A spur wheel is needed to drive the middle one of three concentric shafts, at half the speed of its motor. The pinion has 32 teeth, module 2.5, 20 mm wide, and its axis is 120 mm away.

Positions are from the pinion's front face:
- the driven tube, 34.37 mm outside, ends 3 mm behind it; its 6 × 6 × 28 key is centred 15 mm in front;
- a 50 × 80 × 16 bearing, 10 to 26 mm in front, supports the wheel from outside;
- a 35 × 62 × 14 bearing for the next shaft, 5 to 19 mm behind, has to be carried inside the wheel.

Torque reaches 110 N m in both directions at about 1,800 rpm, in an oil bath. At assembly the wheel is pushed from behind onto the tube, which already stands in place with its key, so it must slip. 400 a year.

Half speed from 32 teeth means 64, which gives the 120 mm centre distance. At 110 N m the tooth force is 110 / 0.08 = 1.4 kN; on an 18 mm face that is roughly 75 MPa at the root, modest for case-hardened 16MnCr5. The pinion is 2 mm wider, all of it at the back, so the wheel can sit up to 2 mm too far back without shortening the contact. The front faces are flush: too far forward, it loses as much face as the error, 3% for 0.5 mm.

The rest is a hub that nests two bearings. In front, a 50 mm journal, 22 mm long, sits in the outer bearing. At the back, a 62 mm bore, 13 mm deep, holds the next shaft's bearing inside the tooth ring, which saves length.

The bore for the tube is ground to 34.4 mm for a slip fit, with one broached keyway; 5 mm of metal remains over it at the journal. The blank is turned, hobbed, broached and hardened, then bore and bearing seats are ground.

The part in build123d (millimetres):

```python
"""Bend wheel. z runs forward along the shafts; the pinion's front face is at z = -122."""

import math
from collections import namedtuple
from functools import cache
from build123d import *

LEAD_IN = 0.8
TIGHT = 0.02
PITCH = {3: 0.5, 4: 0.7, 5: 0.8, 6: 1, 8: 1.25, 10: 1.5, 12: 1.75, 14: 1.5, 16: 2, 20: 2.5, 22: 1.5, 24: 3}
TAP_DRILL = {3: 2.5, 4: 3.3, 5: 4.2, 6: 5, 8: 6.8, 10: 8.5, 12: 10.2, 14: 12.5, 16: 14, 20: 17.5, 24: 21}
WAYS = {"+X": ((1, 0, 0), (0, 1, 0)), "-X": ((-1, 0, 0), (0, -1, 0)), "+Y": ((0, 1, 0), (-1, 0, 0)), "-Y": ((0, -1, 0), (1, 0, 0)), "+Z": ((0, 0, 1), (1, 0, 0)), "-Z": ((0, 0, -1), (-1, 0, 0))}
CENTRE = ((0, 0),)


def facing(way, x=0, y=0, z=0):
    """A work plane through a point, looking that way out of the metal."""
    return Plane((x, y, z), x_dir=WAYS[way][1], z_dir=WAYS[way][0])


def polar(radius, angle):
    return radius * math.cos(math.radians(angle)), radius * math.sin(math.radians(angle))


def outline(circles):
    """The face inside a band laid anticlockwise round the circles."""
    pairs = list(zip(circles, [*circles[1:], circles[0]]))
    normals = [math.atan2(b[1] - a[1], b[0] - a[0]) - math.acos((a[2] - b[2]) / math.dist(a[:2], b[:2])) for a, b in pairs]
    rim = lambda c, t: Vector(c[0] + c[2] * math.cos(t), c[1] + c[2] * math.sin(t))
    edges = []
    for k, (a, b) in enumerate(pairs):
        sweep = (normals[k] - normals[k - 1]) % math.tau - math.tau * (a[2] < 0)
        edges += [Edge.make_three_point_arc(rim(a, normals[k - 1]), rim(a, normals[k] - sweep / 2), rim(a, normals[k])), Edge.make_line(rim(a, normals[k]), rim(b, normals[k]))]
    return Face(Wire(edges))


def half_section(profile):
    """The sketch of a round piece from (diameter, height) points; a third number rounds that corner."""
    half = Face(Wire.make_polygon([(p[0] / 2, 0, p[1]) for p in profile]))
    for d, z, r in (p for p in profile if len(p) == 3):
        half = half.fillet_2d(r, [half.vertices().sort_by_distance((d / 2, 0, z))[0]])
    return half


def turned(profile, on=Plane.XY):
    return Solid.revolve(half_section(profile), 360, Axis.Z).moved(on.location)


def steps(start, *lengths, bore=0, edge=LEAD_IN):
    """The profile of a stepped shaft or sleeve: (diameter, end) in turn from start. bore is a diameter or a like list. Outer corners are chamfered."""
    def side(rows):
        return [p for (d, end), begin in zip(rows, [start, *(z for _, z in rows)]) for p in ((d, begin), (d, end))]
    points = side(lengths) + side(bore if isinstance(bore, list) else [(bore, lengths[-1][1])])[::-1]
    profile, sign = [], lambda v: (v > 0) - (v < 0)
    for a, b, c in zip([points[-1], *points], points, [*points[1:], points[0]]):
        if b[0] and (b[0] - a[0]) * (c[1] - b[1]) - (b[1] - a[1]) * (c[0] - b[0]) > 0:
            profile += [(b[0] + 2 * edge * sign(p[0] - b[0]), b[1] + edge * sign(p[1] - b[1])) for p in (a, c)]
        else:
            profile.append(b)
    return profile


HOLE_KINDS = ("tooling", "drill", "ream", "tap")


def cutter(cut):
    """The profile of the metal that a feature takes away."""
    d, depth = cut.d, cut.depth
    if cut.kind == "face":
        return [(0, 0), (d, 0), (d, depth), (0, depth)]
    if cut.kind == "seat":
        return [(0, -depth), (d, -depth), (d, -LEAD_IN), (d + 2 * LEAD_IN, 0), (0, 0)]
    if cut.kind == "spigot":
        return [(d, -depth), (cut.inner, -depth), (cut.inner, 0), (d - 2 * LEAD_IN, 0), (d, -LEAD_IN)]
    if cut.kind == "recess":
        return [(0, -depth), (d, -depth), (d, 0), (0, 0)]
    if cut.kind in ("drill", "tooling"):
        return [(0, -depth - 0.3 * d), (d, -depth), (d, 0), (0, 0)]
    if cut.kind == "ream":
        return [(0, -depth - 0.3 * (d - 0.3)), (d - 0.3, -depth), (d, -depth), (d, 0), (0, 0)]
    core, deep = TAP_DRILL[d], depth + 3 * PITCH[d]
    return [(0, -deep - 0.3 * core), (core, -deep), (core, -depth), (d, -depth), (d, 0), (0, 0)]


def places(on, spots=CENTRE, lift=0):
    return [on.location * Pos(u, v, lift) for u, v in spots]


def chips(cut):
    if cut.kind in ("skim", "pad"):
        return [Solid.extrude(outline(cut.spots), (0, 0, cut.depth)).moved(cut.on.location)]
    return [turned(cutter(cut), Plane(place)) for place in places(cut.on, cut.spots)]


def machine(cuts):
    """Cuts the features into the part that is being built."""
    holes = [cut for cut in cuts if cut.kind in HOLE_KINDS]
    for batch in filter(None, [*([cut] for cut in cuts if cut.kind not in HOLE_KINDS), holes]):
        add([solid for cut in batch for solid in chips(cut)], mode=Mode.SUBTRACT, clean=False)


def round_piece(profile, cuts=(), seats=()):
    """A turned body with its holes and key seats."""
    with BuildPart() as part:
        revolve(half_section(profile), Axis.Z)
        machine(cuts)
        for d, z in seats:
            add(make_key(*KEYS[round(d)][:3]).moved(key_place(d, z)), mode=Mode.SUBTRACT)
    return part.part


KEYS = {19: (6, 6, 28, 3.5), 20: (6, 6, 12, 3.5), 24: (8, 7, 40, 4), 34: (6, 6, 28, 3.5), 35: (10, 8, 50, 5)}  # DIN 6885 by shaft: width, height, length, depth in the shaft; the 34 shaft is a tube and takes a smaller key


@cache
def make_key(wide, high, long):
    with BuildPart() as part:
        with BuildSketch():
            SlotOverall(long, wide, rotation=90)
        extrude(amount=high)
    return part.part


def key_place(d, z):
    return facing("+X", d / 2 - KEYS[round(d)][3], 0, z).location


def keyway(d):
    """Width of a hub's keyway, and how far it reaches from the axis."""
    wide, high, _, sunk = KEYS[round(d)]
    return wide + 0.02, round(d / 2 + high - sunk + 0.3, 1)


MODULE, BACKLASH, PRESSURE = 2.5, 0.1, math.radians(20)
WHEEL_TEETH = 64
Gear = namedtuple("Gear", "profile teeth low high keyed cuts seats", defaults=[0, (), ()])


def tip(teeth):
    return MODULE * (teeth + 2)


def half_tooth(module, teeth, r, backlash):
    """Half the angle that an involute tooth takes at radius r."""
    pitch = module * teeth / 2
    slope = math.acos(min(1, pitch * math.cos(PRESSURE) / r))
    return (math.pi * module / 2 - backlash) / (2 * pitch) + math.tan(PRESSURE) - PRESSURE - math.tan(slope) + slope


def tooth_gaps(teeth, z):
    """The ring that the hob takes away."""
    radii = [MODULE * (teeth / 2 + h) for h in (-1.25, -0.9, 0.1, 1.1)]
    edges = []
    for k in range(teeth):
        rise, fall, following = ([Vector(*polar(r, 360 * n / teeth + side * math.degrees(half_tooth(MODULE, teeth, r, BACKLASH))), z) for r in radii] for n, side in ((k, -1), (k, 1), (k + 1, -1)))
        root = Vector(*polar(radii[0], 360 * (k + 0.5) / teeth), z)
        edges += [Edge.make_three_point_arc(*rise[1:]), Edge.make_line(rise[3], fall[3]), Edge.make_three_point_arc(*fall[:0:-1]), Edge.make_line(fall[1], fall[0]), Edge.make_three_point_arc(fall[0], root, following[0]), Edge.make_line(following[0], following[1])]
    return Face(Wire.make_circle(radii[3] + 5, Plane.XY.offset(z)), [Wire(edges)])


def broached(d):
    wide, reach = keyway(d)
    return Solid.make_box(reach, wide, 600, Plane((0, -wide / 2, -300)))


BEND_SEAT = 34.4
BEND_WHEEL = Gear(steps(-140, (tip(WHEEL_TEETH), -122), (58, -112), (49.99, -90), bore=[(62 - TIGHT, -127), (52, -125), (BEND_SEAT, -90)]), WHEEL_TEETH, -140, -122, BEND_SEAT)
gear = BEND_WHEEL

with BuildPart() as part:
    add(round_piece(gear.profile, gear.cuts, gear.seats))
    extrude(tooth_gaps(gear.teeth, gear.low - 1), gear.high - gear.low + 2, dir=(0, 0, 1), mode=Mode.SUBTRACT, clean=False)
    if gear.keyed:
        add(broached(gear.keyed), mode=Mode.SUBTRACT, clean=False)

result = part.part
```
